- Drives and guides one edge of a curved plastic door that slides 262 mm up and down. There is one on each edge, in mirrored positions: 6,000 a year.
- Datum: x from the door's centre plane, y from the seat on the door's bosses (positive inward), z from the rack's middle.
- Door bosses: x 143, z −43, +43 and +135, bore 2.3.
- Pinion: module 1, 20 teeth, teeth from x 129.5 to 137.5, axis at y 14.25. It meets the rack at z −135 with the door shut and +127 with it open.
- Rail: slot from y −0.3 to 3.3, lips from x 153, floor at x 158. Behind the rear lip is a pocket from x 154.5, down to y 5.3.
- End stops: faces 566 mm apart, for the 262 mm of travel.
- Lock: with the door shut, a 6 mm bolt along x stands under the lower end of the rack at +x. Its axis is at y 1.5 and z −156.5, its tip at x 136.
- Bin: its side reaches x 128. The flange round its mouth reaches x 136, with its near face at y −13.5.
- One rack carries a 6 × 3 magnet at x 152, 145 from the middle.
- Load: 25 N along the teeth, possibly all on one rack. The door tends to pull its edge out of the rail. A push of 200 N on the door presses each rack inward with about 100 N.
- Runs dry.

Teeth and sliding tongue both run dry, so I choose acetal. Moulding forms both together.

The rack is 566 − 262 = 304 mm long. Its 3 mm tongue has 0.3 mm of play on each face in the slot and 1 mm at the floor. A bead of 1.5 × 2 mm sits in the pocket behind the rear lip, so a door that is pulled outward and narrows can't leave the rail. When the door is pushed, 100 N bears on the rear lip, 10 mm from the screws: 1,000 N mm. Even if only 20 mm of the strip beside one screw took it all, the stress would be 33 N/mm², about half of what acetal bears before it yields.

With the door shut, the pinion meshes 92 mm below the lowest screw. At 25 N the teeth push the rack away with 25 × tan 20° = 9 N. A rib 3 mm wide and 11 mm high on the other face makes the section about 25 times stiffer than the flat strip. The free end's own bending then gives about 0.5 mm at the pinion, and the rack's bending over the 86 mm between the screws as much again: about 1 mm, less what the rail's front lip takes once the tongue has used its 0.3 mm of play. The teeth engage by 2 mm, so at least half of that is left and they stay in mesh. The rib stands 2.5 mm clear of the bin's flange, and still clears it then.

Screw holes at ±43 and ±135 and magnet holes at ±145 make the rack the same end for end. One tool serves both edges.

The part in FreeCAD (millimetres):

```python
"""Door rack. Symmetric end for end, so that one moulding serves both edges of the door."""

import math
import FreeCAD as App
import Part
from FreeCAD import Vector

POST = 20
POST_X = 148
DOOR_BOSS_X, DOOR_BOSS_ZS = 143, (606, 692, 784)
RACK_T = 3
MODULE = 1
BACKLASH = 0.3
RACK_Z, RACK_HALF, RACK_X, RACK_FACE, RACK_PLAY = 649, 152, 130, 8, 1
RACK_RIB = (3, 11)  # width and height of the rib behind the teeth, which keeps the rack's free end in mesh
RACK_BEAD = (1.5, 2, 0.4)  # width, height and root radius of the bead that hooks behind the rail's lip: the curved door narrows when it is pulled outward
MAGNET_X, MAGNET_Z = 152, 145  # the lips of the rail keep the magnet in the rack
RAIL_X = POST_X + POST / 2


def block(x0, x1, y0, y1, z0, z1):
    return Part.makeBox(x1 - x0, y1 - y0, z1 - z0, Vector(x0, y0, z0))


def face(points):
    return Part.Face(Part.makePolygon(points + points[:1]))


def holes(points, d, depth):
    return [Part.makeCylinder(d / 2, depth, Vector(x, 0, z), Vector(0, 1, 0)) for x, z in points]


pitch, flank = math.pi * MODULE, math.tan(math.radians(20)) * MODULE
half = pitch / 4 - BACKLASH / 4
count = int(RACK_HALF / pitch - 0.5)
edge, (bead_w, bead_h, bead_root) = RAIL_X - RACK_PLAY, RACK_BEAD

part = block(RACK_X, edge, 0, RACK_T, -RACK_HALF, RACK_HALF)
bead = block(edge - bead_w, edge, RACK_T, RACK_T + bead_h, -RACK_HALF, RACK_HALF)
part = part.fuse(bead).removeSplitter()
root = Vector(edge - bead_w, RACK_T, 0)
part = part.makeFillet(bead_root, [e for e in part.Edges if e.CenterOfMass.distanceToPoint(root) < 1e-4])

tooth = face([
    Vector(RACK_X, RACK_T, -half - 1.25 * flank),
    Vector(RACK_X, RACK_T + 2.25 * MODULE, flank - half),
    Vector(RACK_X, RACK_T + 2.25 * MODULE, half - flank),
    Vector(RACK_X, RACK_T, half + 1.25 * flank),
]).extrude(Vector(RACK_FACE, 0, 0))
teeth = [tooth.translated(Vector(0, 0, k * pitch)) for k in range(-count, count + 1)]
part = part.multiFuse(teeth).removeSplitter()

# The rib has round ends and a draft of 1 degree
rib_x, rib_r, rib_h = RACK_X + RACK_FACE / 2, RACK_RIB[0] / 2, RACK_RIB[1]
rib_tip = rib_r - rib_h * math.tan(math.radians(1))
rib_z = RACK_HALF - 2 - rib_r
rib = [face([
    Vector(rib_x - rib_r, 0, -rib_z),
    Vector(rib_x + rib_r, 0, -rib_z),
    Vector(rib_x + rib_tip, -rib_h, -rib_z),
    Vector(rib_x - rib_tip, -rib_h, -rib_z),
]).extrude(Vector(0, 0, 2 * rib_z))]
for s in (-1, 1):
    profile = face([
        Vector(rib_x, 0, s * rib_z),
        Vector(rib_x + rib_r, 0, s * rib_z),
        Vector(rib_x + rib_tip, -rib_h, s * rib_z),
        Vector(rib_x, -rib_h, s * rib_z),
    ])
    rib.append(profile.revolve(Vector(rib_x, 0, s * rib_z), Vector(0, -s, 0), 180))
part = part.multiFuse(rib).removeSplitter()

# The fillet runs on around the ends of the rib
roots = [Vector(rib_x - rib_r, 0, 0), Vector(rib_x + rib_r, 0, 0)]
part = part.makeFillet(RACK_T / 4, [e for e in part.Edges if min(e.CenterOfMass.distanceToPoint(p) for p in roots) < 1e-4])

part = part.cut(holes([(DOOR_BOSS_X, s * (z - RACK_Z)) for z in DOOR_BOSS_ZS[1:] for s in (-1, 1)], 3.2, RACK_T))
part = part.cut(holes([(MAGNET_X, s * MAGNET_Z) for s in (-1, 1)], 5.94, RACK_T))

result = part
Part.show(result)
```
